Five trays slide into an oven on runners, and a plate at each side of the chamber holds those runners. They are channels 390 long and 24 high, and put the trays' undersides at 108 and every 66 above it, counted from the casing's underside. The plate hangs on four posts from the chamber's wall, 155 either side of its middle, at heights 154 and 352. Each post ends in a neck of 7, 2 long, and a head of 12. The wall is 55 behind the plate, and hot moist air at 250 °C must pass between the trays and that gap. One plate carries 95 N of trays. Bakers take it out for washing without tools, and there is room to lift it 10. With two per oven, the need is 600 a year.

It is washed often and lives in steam, so it's 304 sheet, 1.2 thick, laser-cut and folded.

Taking it off without tools means keyholes. Each has a 13 hole for the 12 head, 10 below the neck's seat, and a slot 7.4 wide above it. Lift the plate by 10 and it comes off all four heads; its own weight keeps it on.

The plate is 390 long, like the runners, and 302 high, from 102 to 404. Between each pair of runners I cut a window 270 x 32 with 8 radii, so air crosses the plate. Each stops about 5 short of the runners, which leaves a strip to weld them to, and the solid ends keep the keyholes in full metal. Rims of 12 on the front and rear edges fold toward the wall, where they stiffen the plate without touching the trays.

The part in OpenSCAD (millimetres):

```openscad
// Oven rack. The side plate of a tray rack, open between the runners; it lifts off its posts for cleaning.

$fn = 96;

SHEET = 1.2;
RIM = 12;
NECK_D = 7;
HEAD_D = 12;
RACK_LIFT = 10;
RUNNER_L = 390;
RUNNER_H = 24;
RACK_POST_Y = 155;
TRAYS = [for (n = [0:4]) 108 + 66 * n];

rack_posts = [
    for (y = [-RACK_POST_Y, RACK_POST_Y], z = [TRAYS[0], TRAYS[len(TRAYS) - 2]])
        [y, z + 46]
];

low = TRAYS[0] - 6;
high = TRAYS[len(TRAYS) - 1] + RUNNER_H + 8;

eps = 0.01;

// Rectangle from y = 0 to RIM, with its two front corners rounded
module round_front(length, r) {
    hull() {
        for (side = [-1, 1])
            translate([side * (length / 2 - r), r])
                circle(r);
        translate([-length / 2, r])
            square([length, RIM - r]);
    }
}

// The plate, with its two upright edges bent back
module plate() {
    translate([0, 0, low])
        linear_extrude(high - low)
            difference() {
                round_front(RUNNER_L, 2 * SHEET);
                translate([0, SHEET])
                    round_front(RUNNER_L - 2 * SHEET, SHEET);
            }
}

// Openings between the runners
module openings() {
    for (n = [0:len(TRAYS) - 2]) {
        bottom = TRAYS[n] + RUNNER_H + 4;
        top = TRAYS[n + 1] - 6;
        translate([0, (bottom + top) / 2])
            offset(r = 8)
                square([2 * RACK_POST_Y - 40 - 2 * 8, top - bottom - 2 * 8], center = true);
    }
}

// Keyholes for the posts
module keyholes() {
    for (post = rack_posts)
        translate(post) {
            // Neck
            hull()
                for (end = [-1, 1])
                    translate([0, -RACK_LIFT / 2 + end * (RACK_LIFT - 0.4) / 2])
                        circle(d = NECK_D + 0.4);
            // Head
            translate([0, -RACK_LIFT])
                circle(d = HEAD_D + 1);
        }
}

difference() {
    plate();
    translate([0, SHEET + eps, 0])
        rotate([90, 0, 0])
            linear_extrude(SHEET + 2 * eps) {
                openings();
                keyholes();
            }
}
```
